Where a rod leaves its air cylinder, this ring closes the gap between rod and body. Datum: the step in the body's bore, z pointing outward along the rod.

- Body bore: 17 mm inboard of the step, 19 mm outboard.
- Rod: 10 mm, chromed, sliding at up to 300 mm/s. A ball bushing guides it, so this part must not touch it.
- The bushing's end face bears on this part at z 6 and holds it in.
- An air passage opens into the 17 mm bore from z -5.9 inboard; keep it free.
- Seals in stock: rod lip seal 10 × 13 × 2.4 mm; O-ring 14.5 mm bore, 1.5 mm cord.
- Hold 1.5 MPa from the inboard side, -10 to 60 °C.
- Must slide out by hand for new seals.
- 4,800 a year.

Pressure pushes the ring outward with 1.5 × π/4 × (17² - 10²) = 223 N, which goes straight into the bushing. That is a light load, so 6061-T6 will do, turned from bar.

A 6 mm flange fills the space between step and bushing. A 5 mm spigot enters the 17 mm bore and ends 0.9 mm short of the air passage. Both diameters are 0.04 mm under size, which lets the ring slide out.

The O-ring sits in the spigot in a groove 14.7 mm across, squeezed by about 0.35 mm. The rod seal has a 13 × 2.8 mm groove inside the flange, with a 1.5 mm wall behind it to take the thrust. The bore is 10.3 mm, 0.15 mm clear of the rod all round.

Seats and grooves are turned in one chucking, so both seals share an axis.

The part in build123d (millimetres):

```python
"""Seal housing. The flange stands on z = 0, and the spigot points down into the port chamber."""

from build123d import *

BREAK = 0.3  # chamfer on the flange's outer edges
LEAD_IN = 0.5
SEAT_D = 19
CHAMBER_D = 17
HOUSING_PLAY = 0.04  # flange and spigot are h7 this far under size
HOUSING_FLANGE, HOUSING_SPIGOT, HOUSING_BORE = 6, 5, 10.3
HOUSING_GROOVE_D, HOUSING_GROOVE_W = 14.7, 2
ROD_SEAL_GROOVE_D, ROD_SEAL_GROOVE_W, ROD_SEAL_WALL = 13, 2.8, 1.5


def half_section(*corners):
    """The sketch of a turned piece, from its corners as (diameter, z)."""
    with BuildSketch(Plane.XZ) as sketch:
        with BuildLine():
            Polyline(*[(d / 2, z) for d, z in corners], close=True)
        make_face()
    return sketch.sketch


flange, spigot = SEAT_D - HOUSING_PLAY, CHAMBER_D - HOUSING_PLAY
ring_from, ring_to = (-HOUSING_SPIGOT - HOUSING_GROOVE_W) / 2, (-HOUSING_SPIGOT + HOUSING_GROOVE_W) / 2
seal_to = HOUSING_FLANGE - ROD_SEAL_WALL
seal_from = seal_to - ROD_SEAL_GROOVE_W
with BuildPart() as housing:
    revolve(half_section(
        (HOUSING_BORE, -HOUSING_SPIGOT), (spigot - 2 * LEAD_IN, -HOUSING_SPIGOT), (spigot, LEAD_IN - HOUSING_SPIGOT),
        (spigot, ring_from), (HOUSING_GROOVE_D, ring_from), (HOUSING_GROOVE_D, ring_to), (spigot, ring_to),
        (spigot, 0), (flange - 2 * BREAK, 0), (flange, BREAK), (flange, HOUSING_FLANGE - BREAK), (flange - 2 * BREAK, HOUSING_FLANGE),
        (HOUSING_BORE, HOUSING_FLANGE), (HOUSING_BORE, seal_to), (ROD_SEAL_GROOVE_D, seal_to), (ROD_SEAL_GROOVE_D, seal_from), (HOUSING_BORE, seal_from),
    ), Axis.Z)
    chamfer(housing.faces().sort_by(Axis.Z)[0].inner_wires()[0].edges(), LEAD_IN)

result = housing.part
```
